- One at each end of a servo motor's rotor: backs the stacked steel core, anchors the band round the magnets, and gives a place to correct balance. 60,000 a year.
- Shaft seat: 16.03 mm. Datum for what follows: shaft axis and the core's end face.
- The core is 29.6 mm across. Eight magnets of alternating poles lie round it, out to 35 mm diameter, and end 0.2 mm short of the core's face.
- A glass band, 0.15 mm thick, runs straight on from the magnets and laps 2.5 mm past the core.
- The stator bore round it is 36 mm.
- Turns at up to 4500 rpm, at about 100 °C. It must stay put without a key.

The magnets end a fifth of a millimetre away, so a steel ring would lead their flux from pole to pole. Brass does not, and it turns and drills quickly from bar.

The outside is 35 mm, level with the magnets, so the band runs on without a step. At 3 mm thick, the ring lies under the whole lap; its edge chamfer leaves 2.2 mm to bond to.

The bore is 16.00 mm, 0.03 mm under the seat. Heated by 150 K it opens by about 0.05 mm, slips on, and grips when cold.

Eight 3 mm holes on a 26 mm circle take the weights. A steel pin that fills one weighs 0.17 g and corrects 2.2 g mm. The holes end at radius 14.5, inside the core's 14.8, so the core closes their inner ends. At least 3 mm of brass remains on either side of them. The edges have 0.3 mm chamfers.

The model, in build123d:

```python
"""Balance ring. Holds the core's end; its holes take the balancing weights."""

from build123d import *

LEAD_IN = 0.3
POLES = 8
ROTOR_D = 35
CORE_SEAT_D = 16
BALANCE_D, BALANCE_T, BALANCE_HOLE, BALANCE_CIRCLE = ROTOR_D, 3, 3, 26
ON_BASE = (Align.CENTER, Align.CENTER, Align.MIN)

with BuildPart() as ring:
    Cylinder(BALANCE_D / 2, BALANCE_T, align=ON_BASE)
    Cylinder(CORE_SEAT_D / 2, BALANCE_T, align=ON_BASE, mode=Mode.SUBTRACT)
    chamfer(ring.edges().filter_by(GeomType.CIRCLE), LEAD_IN)
    with PolarLocations(BALANCE_CIRCLE / 2, POLES):
        Cylinder(BALANCE_HOLE / 2, BALANCE_T, align=ON_BASE, mode=Mode.SUBTRACT)

result = ring.part
```
